A drone lands on two level skids of 25 mm tube, and this part covers each tube end and is all that touches the ground. Metal fittings further along the skid reach 17 mm below the tube's axis and must stay off the ground. A hard landing puts 687 N on one foot. It has to grip wet paving, soften the knock, close the open tube and stay on when the aircraft is dragged. It stands in sun, rain and dirty water, and 240 are used each year.

Grip, cushioning and a closed end all point to one rubber boot. EPDM stands sun and water well, and 240 a year is enough for a small press mould with a core for the bore.

The boot is 56 mm across at its largest, so the tube's axis stands 28 mm high and the metal fittings clear the ground by 11 mm. That leaves 15.5 mm of rubber under the tube for the landing.

The bore is 25.1 mm wide and 62 mm deep, a long surface for the adhesive that holds the boot on. At least 4 mm of rubber closes the tube's end. The mouth tapers, so it has no square edge to catch when the aircraft is dragged. Three shallow grooves run round the body.

The part in CadQuery (millimetres):

```python
"""Skid foot. Ribbed rubber boot; origin at its mouth."""

import cadquery as cq

TUBE_D = 25
FOOT_D, FOOT_L, FOOT_SEAT = 56, 72, 62

r, bore = FOOT_D / 2, TUBE_D / 2 + 0.05
ribs = [c for z in (14, 26, 38) for c in ((r - 2, z - 2), (r - 3.5, z), (r - 2, z + 2))]
foot = (
    cq.Workplane("XZ")
    .polyline([
        (bore + 1, 0), (r - 8, 0), (r - 2, 6), *ribs, (r - 2, 46), (r, 50),
        (r, FOOT_L - 4), (r - 4, FOOT_L), (17, FOOT_L), (15, FOOT_L - 3),
        (9, FOOT_L - 3), (8, FOOT_L - 6), (0, FOOT_L - 6), (0, FOOT_SEAT),
        (bore, FOOT_SEAT), (bore, 1),
    ])
    .close()
    .revolve(360, (0, 0, 0), (0, 1, 0))
)

result = foot
```
